Two lead batteries of 6.2 kg each travel in our delivery robot as one pack, built on the bench and slid in from behind over a flat steel floor. This part is the pack's base.

All positions are from the pack's middle. The cases stand side by side, each 77 mm wide and 181 mm long from front to back, on sponge mats squeezed to 8 mm. Sponge strips 3 mm thick go at their ends and should be squeezed to about 2 mm. A clamp above the cases pulls up on the base with 500 N at each of two M6 rods, 86 mm to either side.

The floor has two M6 threads, 92 mm to either side and 72 mm behind the middle, the only places a key can reach. Posts leave 280 mm of width, 140 to either side, but a cable gland on the floor, 80 mm ahead of the middle, leaves only 114 mm on the right. The floor's rim is a 270 mm radius about a point 150 mm ahead of the middle. Build 200 a year.

One sheet of 3 mm steel does the job with two bends: a flat base that slides, and a lip across the front and the back. It is laser-cut, bent and powder-coated.

The lips stand 185 mm apart inside. That leaves 2 mm at each end of the 181 mm cases, so the 3 mm strips are squeezed by a third. The lips are 25 mm high. The cases' undersides lie 11 mm up, on sheet and mat, so each lip overlaps them by 14 mm.

The base is 208 mm wide, to carry the rods and the screws beside the cases. It passes the gland with 10 mm to spare. Its rear corners still lie inside the floor's rim. Two 6 mm holes take press-in studs for the rods; these sit flush below, so nothing scrapes as the pack slides. Two 6.6 mm holes at the back match the floor's threads.

The model, in OpenSCAD:

```openscad
// Battery shelf.

$fn = 96;
eps = 0.01;

CLEAR_6 = 6.6;  // clearance hole
BATTERY = [181, 77, 167];
SHELF_W = 208;
SHELF_T = 3;
SHELF_LIP = 25;
SHELF_PLAY = 4;
SHELF_SCREW = [92, 72];
TIE_ROD_X = 86;

// The inside radius of a bend in sheet t thick.
function bend_radius(t) = t < 5 ? t : 1.25 * t;

LIP_Y = (BATTERY[0] + SHELF_PLAY + SHELF_T) / 2;
TIE_RODS = [for (i = [-1, 1]) [i * TIE_ROD_X, 0]];
SCREWS = [for (i = [-1, 1]) [i * SHELF_SCREW[0], SHELF_SCREW[1]]];
SHELF_HOLES = [[6, TIE_RODS], [CLEAR_6, SCREWS]];  // the first take press-in studs, flush below

// The space between the centres of the bends, open past the lips.
module bend_core() {
    r = bend_radius(SHELF_T);
    w = 2 * (LIP_Y - SHELF_T / 2 - r);
    translate([-w / 2, SHELF_T + r])
        square([w, SHELF_LIP]);
}

// The section of the bent sheet, with its lips left long.
module folded() {
    r = bend_radius(SHELF_T);
    intersection() {
        difference() {
            offset(r = r + SHELF_T) bend_core();
            offset(r = r) bend_core();
        }
        translate([-LIP_Y - SHELF_T, -eps])
            square([2 * (LIP_Y + SHELF_T), SHELF_LIP + 2 * eps]);
    }
}

// The outline from the front, which trims the lips and rounds their corners.
module outline() {
    offset(r = SHELF_T)
        square([SHELF_W - 2 * SHELF_T, 2 * SHELF_LIP - 2 * SHELF_T], center = true);
}

difference() {
    intersection() {
        rotate([90, 0, 90])
            linear_extrude(height = SHELF_W + 2 * eps, center = true)
                folded();
        rotate([90, 0, 0])
            linear_extrude(height = 2 * BATTERY[0], center = true)
                outline();
    }
    for (hole = SHELF_HOLES, place = hole[1])
        translate(place)
            cylinder(d = hole[0], h = 4 * SHELF_T, center = true);
}
```
